- Carries the motor that lifts and lowers a pipetting head.
- Datum: the lift screw's axis, at the shelf's underside (z = 0).
- Below it stands the saddle, a plate 90 mm wide at y = 27 to 35 mm, with M4 threads in its top edge at x = ±20, y = 31 mm. A cable-chain bracket shares these two fixings from above.
- The motor stands on top, shaft down: 35.2 mm square, 22 mm pilot, M3 threads on a 26 mm square.
- The head's slide, 90 mm wide at y = 6 to 14 mm, rises until it meets the underside. This is the upper end stop.
- An M8x1 proximity sensor at (32, 10) looks down at the slide and must not be struck.
- Two cable mounts take M3 screws at (-19, -35) and (29, -35).
- Loads: the head's 60 N downward; in a crash the stalled motor pushes upward with 230 x 2π/2 x 0.36 = 260 N.
- 150 a year, indoors.

The shelf is a cantilever: the motor's thrust acts 31 mm in front of the saddle's screws. In a crash 260 N bends it there, where two 4.5 mm holes leave 81 mm of width. At 6 mm thickness that gives 260 x 31 / (81 x 6²/6) = 17 N/mm², and the motor's axis lifts by only about 0.02 mm.

It is a flat plate of 6061-T6, 90 x 76 mm, milled and anodised. The width matches the saddle's. The depth runs from the saddle's rear face to 6 mm beyond the cable mounts' screws.

The underside has to stay clear, since the slide stops against it. Two of the motor's screws lie right above the slide's edge, so all four are countersunk from below. The sensor's threaded hole goes straight through, so the sensor can be set back a little from the underside and the plate takes the blow.

A 22.2 mm hole takes the motor's pilot with 0.1 mm all round and centres the lift screw.

CAD program (build123d, mm):

```python
"""Motor shelf."""

from collections import namedtuple
from build123d import *

CLEAR = {3: 3.4, 4: 4.5, 5: 5.5}
SUNK_D = 6.72
BAND_Y = 119
BAND_W = 46
SIDES = (-1, 1)
Guide = namedtuple("Guide", "rail_w rail_h pitch seat length width height gap holes thread")
MGN12H = Guide(12, 8, 25, 3.5, 45.4, 27, 13, 3, (20, 20), 4)
BLOCK_H = MGN12H.height
MOTOR_HOLES = 26
PILOT_D = 22
SENSOR_D = 8
CROSS_Y = BAND_Y + BAND_W / 2
SADDLE_W = 90
SADDLE_T = 8
SHELF_L = 76
SHELF_T = 6
Z_SENSOR_X = 32
SHELF_SCREWS = (-20, 20)
NUT_T = 12
SADDLE_Y = CROSS_Y - BLOCK_H
SLIDE_Y = SADDLE_Y - SADDLE_T - BLOCK_H
LEAD_Y = SLIDE_Y - SADDLE_T - NUT_T / 2
LOOP_Y = 59
HEAD_X = 92
EAR_L = 9
LOOP_ENDS = {"saddle": (HEAD_X - 10, LOOP_Y, (1, 0)), "shelf": (HEAD_X + 38, LOOP_Y, (1, 0)), "crown": (HEAD_X + 15, LOOP_Y, (-1, 0))}
UP = (0, 0, 1)
DOWN = (0, 0, -1)


def square(pitch, x=0, y=0):
    return [(x + i * pitch / 2, y + j * pitch / 2) for i in SIDES for j in SIDES]


def drill(points, d, depth=None, z=0, face=None):
    """Holes in the part being built, from height z or from a face; a thread is drawn at its major diameter."""
    with Locations(face or Plane.XY.offset(z)), Locations(*points):
        Hole(d / 2, depth)


def countersink(points, z, up=UP):
    """For ISO 10642 M3."""
    with Locations(*[Plane((x, y, z), z_dir=up) for x, y in points]):
        CounterSinkHole(CLEAR[3] / 2, SUNK_D / 2, counter_sink_angle=90)


def ear(name, x0=0, y0=0):
    """The screw of a loop's mount, in a plate whose origin lies at x0, y0."""
    x, y, (u, v) = LOOP_ENDS[name]
    return x - EAR_L * u - x0, y - EAR_L * v - y0


with BuildPart() as shelf:
    with BuildSketch(), Locations((0, SADDLE_Y - LEAD_Y)):
        RectangleRounded(SADDLE_W, SHELF_L, 4, align=(Align.CENTER, Align.MAX))
    extrude(amount=SHELF_T)
    drill([(0, 0)], PILOT_D + 0.2)
    countersink(square(MOTOR_HOLES), 0, DOWN)
    drill([(x, SADDLE_Y - SADDLE_T / 2 - LEAD_Y) for x in SHELF_SCREWS], CLEAR[4])
    drill([(Z_SENSOR_X, SLIDE_Y - SADDLE_T / 2 - LEAD_Y)], SENSOR_D)
    drill([ear(name, HEAD_X, LEAD_Y) for name in ("saddle", "shelf")], 3)

result = shelf.part
```
